- Rear crossbeam in the base of a 62 kg tracked beach robot. It ties both track frames together and carries the upper frame and a mast.
- Datum: the robot's centreline for y, the track beams' top faces for z.
- Below: four track beams at y = ±255 and ±335, with M5 nuts in their top slots.
- Above, at z = 40: frame rails at y = ±186, belt slides at ±295 and a 3 mm deck. They need M5 fixing points at y = ±150, ±186, ±295, 28, 45, ±98 and ±115, and customers will move some of them.
- Three mast posts stand on the deck at y = 0 and ±70, with M5 threads in their feet that are reached from below.
- Load: up to 300 N from each rail.
- Ends must stay inside y = ±375.
- Salt air and wet sand. Two a year.

Twelve fixing points on top, some of them movable, call for a slot rather than tapped holes. I saw the beam from 20 × 40 aluminium slot profile and stand it upright. Its 40 mm height fills the space between track beams and deck exactly, and puts the depth where the bending is. Each rail's 300 N acts 69 mm inside the inner track beam, which makes only 21 N m.

The length is 690 mm, so the ends stand 10 mm beyond the outer beams' centres, flush with those 20 mm profiles, and well inside the limit.

Seven 5.5 mm holes run down through the full height. Four take the screws into the track beams at ±255 and ±335. Three, at 0 and ±70, let long screws come up from below and draw the mast posts down through the deck. A drill jig sets all seven, so the two track frames come out parallel without measuring.

CAD program (build123d, mm):

```python
"""Rear member. Its length runs along x, which is the brief's y; z = 0 is its mid-height, 20 above the track beams' top faces."""

import math
from functools import cache
from build123d import *

P = 20
SLOT_HALF = [(3.1, 10), (3.1, 8.4), (5.4, 8.4), (5.4, 6.5), (2.9, 4)]  # across the slot, out from the core
VOID_QUARTER = [(8.2, 3.1), (5.8, 3.1), (2.9, 6)]  # between the two cores of a 20 x 40
CORE_D = 4.2
PROFILE_R = 1.5
CLEAR = {3: 3.4, 4: 4.5, 5: 5.5, 6: 6.6, 8: 9}
PITCH = {3: 0.5, 4: 0.7, 5: 0.8, 6: 1, 8: 1.25, 10: 1.5}
SHEET = 3
SINK_LEAD = 1  # a countersink runs on above the head, into its counterbore
TRACK_Y = 295
BEAM_SIDE = 40
BEAM_X = (135, 716)
CROSS_X, CROSS_Z = (300, 470, 640), 60  # the middle one ends at the inner beams
RAIL_Y, RAIL_Z, RAIL_X = 186, 100, (-55, 765)
RAIL_TOP, DECK_Z, FACE_Y = RAIL_Z + P, CROSS_Z + P, RAIL_Y + P / 2
RAIL_SLOTS = (RAIL_Z - P / 2, RAIL_Z + P / 2)
SLOPE = 47
COS, SIN = math.cos(math.radians(SLOPE)), math.sin(math.radians(SLOPE))
TRAY_N = 190
POST_X = (70, 224)
PLATE_SCREWS, EAR_BOLTS = [[(x, z) for z in RAIL_SLOTS] for x in (-35, 62)]  # the rear pair passes through the rail
WING_H = 114
WING_T = 3
ANCHOR_SCREWS = (28, 50)
ANCHOR_POST_Z = 178
SHARE_ANCHOR, SHARE_ANCHOR_SCREWS = (260, RAIL_SLOTS[1]), (282, 320)  # screwed through the rail
MAST_X, MAST_Y, ARM_S, ARM_END_N = CROSS_X[2], 70, 770, 35
MAST_Z = DECK_Z + SHEET
KNEE_Z = (ARM_S - MAST_X * COS) / SIN
KNEE_N = KNEE_Z * COS - MAST_X * SIN
CHUTE_POST_Z = 403
FROM_BASE = (Align.CENTER, Align.CENTER, Align.MIN)
X, Y, Z = Vector(1, 0, 0), Vector(0, 1, 0), Vector(0, 0, 1)


def span(pair):
    return pair[1] - pair[0]


def polar(r, degrees, centre=(0, 0)):
    return centre[0] + r * math.cos(math.radians(degrees)), centre[1] + r * math.sin(math.radians(degrees))


def hole(at, along, d, depth, **more):
    return {"at": list(at), "along": list(along), "d": d, "depth": depth, **more}


def tapped(at, along, thread, depth, into_bore=False):
    return hole(at, along, round(thread - PITCH[thread], 1), depth + 3 * PITCH[thread] * (not into_bore), tap=thread, tap_depth=depth)


def drill(holes):
    """Drilled, tapped and countersunk holes in the open part."""
    for h in holes:
        with Locations(Plane(h["at"], z_dir=h["along"])):
            Cylinder(h.get("ream", h["d"]) / 2, h["depth"], align=FROM_BASE, mode=Mode.SUBTRACT)
            if "tap" in h:
                Cylinder(h["tap"] / 2, h["tap_depth"], align=FROM_BASE, mode=Mode.SUBTRACT)
            if "countersink" in h:
                with Locations((0, 0, -SINK_LEAD)):
                    Cone(h["countersink"] / 2 + SINK_LEAD, 0, h["countersink"] / 2 + SINK_LEAD, align=FROM_BASE, mode=Mode.SUBTRACT)


@cache
def profile_section(cells):
    cores = [(0, (k - (cells - 1) / 2) * P) for k in range(cells)]
    with BuildSketch() as section:
        RectangleRounded(P, cells * P, PROFILE_R)
        for core in cores:
            for angle in (0, 90, 180, 270):
                if cells == 1 or angle != (0 if core[1] < 0 else 180):
                    with Locations(Location(core, angle)):
                        Polygon(*SLOT_HALF[::-1], *[(-a, b) for a, b in SLOT_HALF], align=None, mode=Mode.SUBTRACT)
        with Locations(*cores):
            Circle(CORE_D / 2, mode=Mode.SUBTRACT)
        if cells == 2:
            upper = VOID_QUARTER + [(-a, b) for a, b in VOID_QUARTER[::-1]]
            Polygon(*upper, *[(-a, -b) for a, b in upper], align=None, mode=Mode.SUBTRACT)
    return section.sketch


def stick(cells, ends, mitres=(0, 0), holes=()):
    return {"cells": cells, "ends": ends, "mitres": mitres, "holes": holes}


def down_holes(*xs):
    return [hole((x, 0, P), -Z, CLEAR[5], 2 * P) for x in xs]


def core_threads(half, *zs):
    return [tapped((k * half, 0, z), -k * X, 5, 18) for k in (-1, 1) for z in zs]


def side_holes(*points):
    return [hole((x, P / 2, z), -Y, CLEAR[5], P) for x, z in points]


def rack_post(x, *holes):
    top = (TRAY_N + x * SIN) / COS - RAIL_TOP
    return stick(1, (0, top), (0, SLOPE), [FOOT_THREAD, hole((top - P / 2 / COS, 0, P / 2), -Z, CLEAR[5], P), *holes])


BEAM_YS = (TRACK_Y - BEAM_SIDE, TRACK_Y + BEAM_SIDE)
MAST_YS = (-MAST_Y, 0, MAST_Y)
FOOT_THREAD = tapped((0, 0, 0), X, 5, 18)  # each post is drawn down by a screw in its core
RAKE_POST_L = WING_H - 2 * WING_T
STAY_L = RAKE_POST_L - P
STICKS = {
    "Track beam": stick(1, BEAM_X, holes=[tapped((BEAM_X[0], 0, 0), X, 5, 24)]),
    "Front member": stick(2, (-BEAM_YS[1] - P / 2, BEAM_YS[1] + P / 2), holes=down_holes(*[k * y for y in BEAM_YS for k in (-1, 1)])),
    "Rear member": stick(2, (-BEAM_YS[1] - P / 2, BEAM_YS[1] + P / 2), holes=down_holes(*[k * y for y in BEAM_YS for k in (-1, 1)], *MAST_YS)),
    "Middle member": stick(2, (-BEAM_YS[0] - P / 2, BEAM_YS[0] + P / 2), holes=down_holes(-BEAM_YS[0], BEAM_YS[0])),
    "Base rail": stick(2, RAIL_X, holes=down_holes(*ANCHOR_SCREWS, *POST_X, *CROSS_X) + side_holes(*[(x, z - RAIL_Z) for x, z in EAR_BOLTS + [(x, SHARE_ANCHOR[1]) for x in SHARE_ANCHOR_SCREWS]])),
    "Short post": rack_post(POST_X[0], *side_holes((ANCHOR_POST_Z - RAIL_TOP, 0))),
    "Tall post": rack_post(POST_X[1]),
    "Rack bar": stick(1, (P / 2 - RAIL_Y, RAIL_Y - P / 2), holes=core_threads(RAIL_Y - P / 2, 0)),
    "Motor bar": stick(2, (-FACE_Y, FACE_Y), holes=core_threads(FACE_Y, -P / 2, P / 2)),
    "Mast post": stick(1, (0, KNEE_Z - MAST_Z), (0, SLOPE / 2), [FOOT_THREAD]),
    "Mast arm": stick(1, (0, ARM_END_N - KNEE_N), (-SLOPE / 2, 0)),
    "Chute post": stick(1, (0, CHUTE_POST_Z - MAST_Z), holes=[FOOT_THREAD]),
    "Rake stay": stick(1, (-STAY_L / 2, STAY_L / 2), holes=core_threads(STAY_L / 2, 0)),
    "Rake post": stick(1, (-RAKE_POST_L / 2, RAKE_POST_L / 2), holes=core_threads(RAKE_POST_L / 2, 0)),
}


def profile(cells, ends, mitres, holes):
    with BuildPart() as bar:
        with BuildSketch(Plane.YZ.offset(ends[0] - P)):
            add(profile_section(cells))
        extrude(amount=span(ends) + 2 * P)
        for x, mitre, keep in zip(ends, mitres, (Keep.TOP, Keep.BOTTOM)):
            split(bisect_by=Plane((x, 0, 0), z_dir=(*polar(1, -mitre), 0)), keep=keep)
        drill(holes)
    return bar.part


result = profile(**STICKS['Rear member'])
```
